- Lies between one end of an LED board and the aluminium carrier that cools it; must insulate and pass heat.
- Datum: the board's centre, x toward this end.
- Board: 57 x 27 mm with fully round ends. Its connectors and laser leads are soldered to its back at x 14, inside the carrier's opening; no part of that back may touch the carrier.
- Carrier: flat under the board, with an opening for connectors that ends at x 16.6.
- Laser beam through both at x 25, 3.3 mm holes. M2 screw through both at x 19.5; it clamps the stack.
- Gap between board and carrier: 0.5 mm. It sets how far the LEDs stand behind their glasses.
- Heat: six LEDs at 3 V and 60 mA, 1.1 W.
- 12 V at most, dry sealed air.
- 400 a year.

Bare contact would short the board, and an air gap would keep the heat in. A soft filled silicone sheet does both jobs and beds itself against both faces; the solder joints stand clear of it, in the carrier's opening.

The pad covers the board's whole end from x 16.6, where the connector opening stops, out to the rounded edge at 28.5. That gives about 230 mm². With 0.5 mm thickness and even a modest 1 W/m K, 1.1 W costs 1.1 x 0.0005 / 0.00023 = 2.4 K, so a costlier filler gains nothing.

Two holes go through: 3.3 mm for the laser beam, matching board and carrier, and 2.4 mm for the M2 screw. The screw's clamping holds the pad, so it needs no adhesive.

It is cut flat from sheet by laser. For a few hundred a year that saves a cutting die, and the small holes come out in the same pass.

CAD program (FreeCAD, mm):

```python
"""LED pad. Insulates one end of the LED board from the carrier and leads its heat there."""

import math

import FreeCAD as App
import Part
from FreeCAD import Vector

SIDES = (-1, 1)  # the board's two ends along x; this pad lies at the +x end
CLEAR = {1.6: 1.8, 2: 2.4, 2.5: 2.9, 3: 3.4, 4: 4.5, 6: 6.6}  # ISO 273 medium
SOCKET_WAY, SOCKET_WAY_Y = (5.2, 19, 1.6), 14  # the carrier's openings for the LED board's sockets
PORT_HOLE = 3.3
LASER_Y = 25
LASERS = [(s * LASER_Y, 0) for s in SIDES]
LED_BOARD, LED_BOARD_HOLES, LED_PAD_T = (57, 27), [(s * 19.5, 0) for s in SIDES], 0.5

BLOCK_FROM = SOCKET_WAY_Y + SOCKET_WAY[0] / 2

# the board's round end, cut off straight at BLOCK_FROM
length, width = LED_BOARD
radius = width / 2
end_x = length / 2 - radius
half = math.sqrt(radius**2 - (BLOCK_FROM - end_x) ** 2)
low, high = Vector(BLOCK_FROM, -half, 0), Vector(BLOCK_FROM, half, 0)
outline = Part.Wire([
    Part.Arc(low, Vector(length / 2, 0, 0), high).toShape(),
    Part.LineSegment(high, low).toShape(),
])
pad = Part.Face(outline).extrude(Vector(0, 0, LED_PAD_T))

for (x, y), diameter in ((LASERS[1], PORT_HOLE), (LED_BOARD_HOLES[1], CLEAR[2])):
    pad = pad.cut(Part.makeCylinder(diameter / 2, LED_PAD_T + 2, Vector(x, y, -1)))

result = pad
Part.show(result)
```
